In a toy robot with unpowered legs, when one thigh swings forward the other must swing back. This part links them across the pelvis.

From the torso's upright middle axis:
- Each thigh has a 6.05 mm round socket, open toward the middle and centred about 21 mm out. In a stride it moves 3.6 mm forward and back, and rises 0.55 mm at mid-stride.
- The torso offers two upright bearings on the middle axis, 4.15 mm in bore and 1.8 mm thick, with 5.2 mm between them.
- Two springs, 4.6 mm inside and 6.4 mm outside, press from the front, 12 mm to each side. They help to bring the legs back to the middle and must stay seated as the part turns about 10° each way.
- Worst load: 90 N at each socket, both in the same direction, when a child holds the body while the feet pull.
- It gets no service after one greasing. 100,000 are needed a year.

A bar on an upright pivot does this with one piece. It ends in 6 mm balls, because the sockets tilt and shift as the thighs swing. Its trunnions are long enough to slide in their bearings, and the 4 mm bar has 1.2 mm of room between them for the 0.55 mm rise.

Acetal slides in the sockets and bearings without bushes. The mould parts on the bar's middle plane. Balls and knobs are cut flat at the bar's thickness, which keeps the section even.

The bar is nearly 12 mm wide at the pivot and tapers outward with the bending moment. The weakest place is the 4.2 mm neck behind each ball: 90 N x 3.7 mm / 7.3 mm³ = 46 MPa. Acetal yields at about 60, so this serves for an occasional grab but not as a steady load.

Two 5.4 mm round knobs enter the springs' ends and let them tilt. A 1.5 mm hole cores the trunnions.

The model, in build123d:

```python
"""Rocker. Lies across the pelvis and makes the thighs swing in opposition; the stride springs bear on its two knobs."""

import math
from build123d import *

PLAN = Plane.XY
SIDE = Plane.YZ
CUT = Mode.SUBTRACT
KEEP = Mode.INTERSECT
DRAFT = 1
RIB_DRAFT = 0.6
HIP_X = 34.5
HIP_Z = 218
SPLAY = 3
HIP_SWING = 17.5
ROCKER_ARM, ROCKER_BALL_X, ROCKER_BALL, ROCKER_T, ROCKER_W, TRUNNION, TRUNNION_L = 12, -13, 6, 4, 12, 4, 5.6
STRIDE_KNOB = (12, -3.6)
STRIDE_KNOB_D = 5.4


def tan(degrees):
    return math.tan(math.radians(degrees))


def mirrored(half):
    """A whole outline from its half at u >= 0."""
    return [*half, *[(-p[0], *p[1:]) for p in reversed(half) if p[0]]]


def turning(points):
    """1 if the points run anticlockwise, else -1."""
    return math.copysign(1, sum(p[0] * q[1] - p[1] * q[0] for p, q in zip(points, points[1:] + points[:1])))


def outline(corners, inset=0):
    """A closed wire round corners (u, v, radius), drawn in by inset."""
    corners, ends = corners[:: int(turning(corners))], []
    for before, (u, v, radius), after in zip(corners[-1:] + corners, corners, corners[1:] + corners[:1]):
        a, b = Vector(u - before[0], v - before[1]).normalized(), Vector(after[0] - u, after[1] - v).normalized()
        bend = math.atan2(a.cross(b).Z, a.dot(b))
        corner = Vector(u, v) + Vector(-a.Y - b.Y, a.X + b.X) * (inset / (1 + a.dot(b)))
        reach = max(radius - inset * math.copysign(1, bend), 0.1) * math.tan(abs(bend) / 2) if radius else 0
        ends.append((corner - a * reach, a, corner + b * reach))
    edges = []
    for (start, way, end), following in zip(ends, ends[1:] + ends[:1]):
        if (end - start).length > 1e-6:
            edges.append(Edge.make_tangent_arc(start, way, end))
        edges.append(Edge.make_line(end, following[0]))
    return Wire(edges)


def stack(corners, levels, on=PLAN):
    """An outline carried through levels (w, inset): a drafted body with its steps and bevels."""
    return Solid.make_loft([on * outline(corners, inset).translate((0, 0, w)) for w, inset in levels], ruled=True)


def keel(corners, half, on=PLAN, inset=0, draft=DRAFT):
    """An extrusion that narrows both ways from its parting plane."""
    return stack(corners, [(-half, inset + half * tan(draft)), (0, inset), (half, inset + half * tan(draft))], on)


def peg(at, w0, w1, d, on=PLAN, draft=RIB_DRAFT):
    """A round pin or hole, d across at w0, that narrows toward w1."""
    base, length = Plane(on.from_local_coords((*at, w0)), z_dir=on.z_dir * math.copysign(1, w1 - w0)), abs(w1 - w0)
    return Solid.make_cone(d / 2, d / 2 - length * tan(draft), length, base) if draft else Solid.make_cylinder(d / 2, length, base)


def post(at, tip, root, d, on=PLAN):
    return peg(at, tip, root, d, on, -RIB_DRAFT)


def bore(at, w0, w1, d, on=PLAN):
    return peg(at, w0, w1, d, on, 0)


HIP = Pos(HIP_X, 0, HIP_Z) * Rot(0, -SPLAY, 0)
THIGH = HIP * Rot(-HIP_SWING, 0, 0)
ROCKER_END = (THIGH * Pos(ROCKER_BALL_X, 0, ROCKER_ARM)).position

half, (x, y) = math.hypot(ROCKER_END.X, ROCKER_END.Y), STRIDE_KNOB
neck, waist = half - 3.7, ROCKER_T / 2 + 0.15
with BuildPart() as rocker:
    add(keel(mirrored([(0, ROCKER_W / 2, 8), (neck, waist, 0), (neck, -waist, 0), (0, -ROCKER_W / 2, 8)]), ROCKER_T / 2))
    add([bore((0, 0), way * (neck - 1), way * half, ROCKER_T + 0.2, SIDE) for way in (-1, 1)])
    with Locations((-half, 0), (half, 0)):
        Sphere(ROCKER_BALL / 2)
    with Locations((-x, y), (x, y)):
        Sphere(STRIDE_KNOB_D / 2)
    Box(3 * half, 2 * ROCKER_W, ROCKER_T, mode=KEEP)
    add([peg((0, 0), 0, way * TRUNNION_L, TRUNNION + 0.08) for way in (-1, 1)])
    add([post((0, 0), 0, way * TRUNNION_L, 1.5) for way in (-1, 1)], mode=CUT)

result = rocker.part
```
